Each rear wheel of a tugger bolts up under a plate inside the tail corner; that plate is yours. One design should serve left and right.

Take the rear face of the tail bulkhead as zero, rearward, and the side wall's inner face as zero, inward. The wheel bracket is centred 57 mm back and 45 mm in, with a 100 × 85 mm top and four M8 × 12 bolts at ±40 by ±30 through 2.5 mm. It bears at 125 mm above the floor.

The side wall is 3 mm thick and straight for 97 mm, then curves inward at 52 mm radius. The 4 mm bulkhead can be slotted, 45 mm in. A recess wall limits you to 120 mm back and 90 mm in. Design for the wheel's rating, 1470 N upward. Indoors, 300 a year.

I treat the plate as a bracket on the side wall alone, which is the hard case. 1470 N × 45 mm gives 66 N m at the weld. Over the 97 mm of straight wall, 8 mm plate sees 64 MPa, well below the yield of S235. The 3 mm wall is weaker: even if it shares the moment evenly above and below the plate, it sees 227 MPa, about its yield. So the plate must also be welded to the bulkhead, along its 88 mm front edge. The 4 mm bulkhead takes the 66 N m in its own plane, at 13 MPa.

Eight millimetres also gives the M8 bolts a full diameter of thread, so no nuts are needed above.

The shape is a flat laser-cut blank, 109 × 88 mm, which backs the whole wheel bracket. Its outer rear corner is trimmed by 3 mm over the last 12 mm, so that it clears the start of the wall's curve. One 20 mm tab plugs into the bulkhead and locates the plate for welding. With no bends or countersinks, the same blank turns over for the other side. It is tapped M8 and powder coated with the body.

CAD program (FreeCAD, mm):

```python
"""Wheel plate, drawn for the right side.

X runs rearward from the vehicle's nose; the tail bulkhead's rear face is at x = 1188.
Y runs to the right from the vehicle's midline; the side wall's inner face is at y = 207.
Z is 0 at the plate's mid-thickness, 129 above the floor.
"""

import FreeCAD as App
import Part
from FreeCAD import Vector


def grid(xs, ys):
    return [(x, y) for x in xs for y in ys]


def both(size, about=0):
    return (about - size, about + size)


LENGTH = 1340
HALF = 210
SKIN = 3
PLATE = 4
THICK = 8
INSIDE = HALF - SKIN
TAIL_R = 55
BULKHEADS = (366, 837, 1184)
TAB = 20
REAR_X = 1245
REAR_Y = both(162)
CASTOR_BOLTS = grid(both(40), both(30))


def span(xs, ys):
    """A box between two x and two y, as thick as the plate."""
    return Part.makeBox(xs[1] - xs[0], ys[1] - ys[0], THICK, Vector(xs[0], ys[0], -THICK / 2))


def circles(points, d):
    return [Part.makeCylinder(d / 2, THICK, Vector(x, y, -THICK / 2)) for x, y in points]


def outline(points):
    """A polygon, as thick as the plate."""
    corners = [Vector(x, y, -THICK / 2) for x, y in points]
    face = Part.Face(Part.makePolygon(corners + corners[:1]))
    return face.extrude(Vector(0, 0, THICK))


def tabs(x, ys):
    """Tabs through the bulkhead at x, in the plan of a plate."""
    return [span((x, x + PLATE), both(TAB / 2, y)) for y in ys]


front, back, inner = BULKHEADS[2] + PLATE, REAR_X + 52, REAR_Y[1] - 43
plate = outline([(front, inner), (back, inner), (back, INSIDE - 3), (LENGTH - TAIL_R, INSIDE), (front, INSIDE)])
plate = plate.fuse(tabs(BULKHEADS[2], REAR_Y[1:])).removeSplitter()
plate = plate.cut(circles([(REAR_X + u, REAR_Y[1] + v) for u, v in CASTOR_BOLTS], 8))

result = plate
Part.show(result)
```
